A servo in a robotic fish pulls two cables in turn, but its output sits well above them. This part connects the two.

Datum: the vertical servo axis, and Z = 0 at the height of the cables.

- Servo horn: a disc 20 mm wide, underside at Z 17.1, with four 2.2 mm holes on a 14 mm circle. Its hub, 9 mm wide, projects 3 mm below the disc.
- Servo: top of the case at Z 12, a collar 13 wide up to Z 13.6. The case's sides lie 10 mm left and right of the axis.
- Cables: at Z 0, 15 mm left and right, pulling aft. Each is held by a swivel on a vertical 2.96 mm stem, whose head reaches up to Z 2.7.
- Housing wall: 18.5 mm from the axis at Z 17.
- Motion: ±20° at up to 3.5 Hz. A wrong command must be stopped before 35°.
- Load: 1.4 N m, all in one cable.
- Five a year.

One cable carries 1.4 / 0.015 = 93 N, and it acts 14.1 mm below the cross-bar. That bending settles the posts: 6 mm outside with a 3 mm bore, they see 93 × 14.1 / 19.9 = 66 N/mm² at the root. Aluminium 7075-T6 takes this with a wide margin and keeps the swinging mass low.

The cross-bar is 3 mm thick, as deep as the hub projects. It fills the space under the disc and still clears the servo's collar by 0.5. A bore of 9.1 centres it on the hub, and four tapped M2 holes take screws through the horn. Hub and post ends are joined by tangents.

The posts hang down to Z 2.8, just above the swivel heads. Each clears the servo's case by 2 mm and touches it at about 30°, which makes the stop without another part.

It is milled from a block, posts up, then turned over to be faced, drilled and tapped.

The part in build123d (millimetres):

```python
"""Yoke. Screwed under the servo's horn, it carries the swivels down to the cables, at Z = 0."""

import math
from types import SimpleNamespace
from build123d import *

TAIL_SERVO = SimpleNamespace(  # standard size, 25-tooth spline
    length=40.4, width=20, ears=54.5, ear_w=20, ear_t=2.5, pitch=49.5, across=10, hole=4.4, up=10, down=26.7, axis=10.1,
    collar=13, collar_h=1.6, gear=10, spline=5.9, teeth=25, spline_h=3.8, screw=3, wire=1.3, outlet=4)
HORN_GAP = 0.5  # between a servo's collar and its horn
TAIL_HORN = SimpleNamespace(hub=9, height=5, t=2, d=20, circle=14, holes=4, hole=2.2, floor=1.7, recess=6)  # stock aluminium disc
EAR_Z = 2
YOKE_ARM, YOKE_CHAMFER = 15, 0.3
YOKE_T, YOKE_HUB_D, YOKE_BORE = TAIL_HORN.height - TAIL_HORN.t, TAIL_HORN.d, TAIL_HORN.hub + 0.1  # it lies under the horn's disc, centred on its hub
YOKE_Z = EAR_Z + TAIL_SERVO.up + TAIL_SERVO.collar_h + HORN_GAP
YOKE_TOP = YOKE_Z + YOKE_T
YOKE_THREAD = 2
POST_D, POST_Z, POST_BORE = 6, 2.8, 3  # the posts hang down beside the servo's case, and meet it 10 degrees past the beat
SIDES = (-1, 1)
YOKE_POSTS = [(0, side * YOKE_ARM) for side in SIDES]
YOKE_HOLES = PolarLocations(TAIL_HORN.circle / 2, TAIL_HORN.holes).locations


def yoke_outline():
    """The cross-bar: hub and post ends, joined by their tangents. Each arc as (centre, radius, start, end)."""
    hub, end = YOKE_HUB_D / 2, POST_D / 2
    rim = [((0, 0), hub), (YOKE_POSTS[1], end), ((0, 0), hub), (YOKE_POSTS[0], end)]
    normals = [math.atan2(b[1] - a[1], b[0] - a[0]) - math.acos((r - s) / math.dist(a, b)) for (a, r), (b, s) in zip(rim, rim[1:] + rim[:1])]
    return [(c, r, normals[k - 1], normals[k]) for k, (c, r) in enumerate(rim)]


on = lambda c, r, a: (c[0] + r * math.cos(a), c[1] + r * math.sin(a))
arcs = yoke_outline()
with BuildPart() as yoke:
    with BuildSketch(Plane.XY.offset(YOKE_Z)):
        with BuildLine():
            for (c, r, a, b), (c2, r2, a2, _) in zip(arcs, arcs[1:] + arcs[:1]):
                RadiusArc(on(c, r, a), on(c, r, b), -r)
                Line(on(c, r, b), on(c2, r2, a2))
        make_face()
    extrude(amount=YOKE_T)
    chamfer(yoke.edges().group_by(Axis.Z)[-1], YOKE_CHAMFER)
    with Locations((0, 0, YOKE_TOP)):  # stock 25-tooth disc horn: hub D9, four holes on 14
        CounterSinkHole(YOKE_BORE / 2, YOKE_BORE / 2 + YOKE_CHAMFER, YOKE_T, 90)
        with Locations(*YOKE_HOLES):
            Hole(YOKE_THREAD / 2)
    with BuildSketch(Plane.XY.offset(YOKE_Z)):
        with Locations(*YOKE_POSTS):
            Circle(POST_D / 2)
    extrude(amount=POST_Z - YOKE_Z)
    with Locations(*[Pos(x, y, POST_Z) * Rot(180, 0, 0) for x, y in YOKE_POSTS]):
        CounterSinkHole(POST_BORE / 2, POST_BORE / 2 + YOKE_CHAMFER, YOKE_TOP - POST_Z, 90)

result = yoke.part
```
